All cables between a robot-control station and its cabinet meet in one box on the station's rear beam. This piece holds the connectors; a separate cover closes its top and both ends.

The beam is 60 wide, with M6 slots 15 either side of its centreline. The cover is 259 long inside, and its roof is 42 above the beam.

On the rear side go nine round inlets and an M5 earth stud. An inlet has an M16 thread, a 20 flange outside, a nut 19 across flats inside, and reaches 19 in from the outer face. On the front go ten cable glands with an M12 thread, 8 long, and a nut 18 across flats. Wires need at least 25 between inlets and glands to bend.

Someone may trip on a lead: allow 100 N of pull. The piece must conduct to earth. Two a year.

Connectors on two opposite sides and screws below make a channel: one laser-cut blank of 3 mm 5052-H32, bent twice. That alloy takes an inner radius of one thickness, and bare it conducts to the earth stud.

Ten places at a pitch of 25 fill 255 of length, 2 short of the cover at each end. The inlets' nuts, 21.9 over their corners, keep 3 apart. The first place on the rear wall is the 5.5 hole for the stud. Every place has a gland hole of 12.4 facing it.

The channel is 60 wide like the beam. Less 19 for inlets and 8 for glands, 33 is left for the wires. Hole centres at 25 keep the nuts clear of the bends, and the walls end at 42, under the roof.

A 100 N pull 22 above the floor bends 50 mm of wall to about 29 MPa. Two M6 screws, one in each slot, hold the floor down.

The part in CadQuery (millimetres):

```python
"""Socket panel."""

import cadquery as cq

CLEAR = {3: 3.4, 4: 4.5, 5: 5.5, 6: 6.6, 8: 9}
BAR = 30
PANEL_L = 255
PANEL_H = 42
PANEL_FOOT = 2 * BAR
PANEL_T = 3
SOCKET_PITCH, SOCKET_Z, SOCKETS, SOCKET_HOLE, GLAND_HOLE = 25, 25, 9, 16.4, 12.4
PANEL_SCREWS = [(-4 * SOCKET_PITCH, -BAR / 2), (4 * SOCKET_PITCH, BAR / 2)]

SOCKET_X = [(k - SOCKETS / 2) * SOCKET_PITCH for k in range(SOCKETS + 1)]  # a gland faces each; the first place is the earth stud's


def bent_block(width, height, z, radius):
    """A block as long as the panel, with its two long bottom edges rounded."""
    return (
        cq.Workplane("XY", origin=(0, 0, z))
        .box(PANEL_L, width, height, centered=(True, True, False))
        .edges("|X and <Z")
        .fillet(radius)
    )


# Sheet bent at an inner radius of one thickness
panel = bent_block(PANEL_FOOT, PANEL_H, 0, 2 * PANEL_T).cut(
    bent_block(PANEL_FOOT - 2 * PANEL_T, PANEL_H - PANEL_T, PANEL_T, PANEL_T)
)

stud, *sockets = [(x, SOCKET_Z) for x in SOCKET_X]
front = cq.Workplane("XZ", origin=(0, PANEL_FOOT / 2, 0))
back = cq.Workplane("XZ", origin=(0, -PANEL_FOOT / 2, 0))

result = (
    panel
    .cut(front.pushPoints(sockets).circle(SOCKET_HOLE / 2).extrude(PANEL_T))
    .cut(front.pushPoints([stud]).circle(CLEAR[5] / 2).extrude(PANEL_T))
    .cut(back.pushPoints([stud, *sockets]).circle(GLAND_HOLE / 2).extrude(-PANEL_T))
    .cut(cq.Workplane("XY").pushPoints(PANEL_SCREWS).circle(CLEAR[6] / 2).extrude(PANEL_T))
)
```
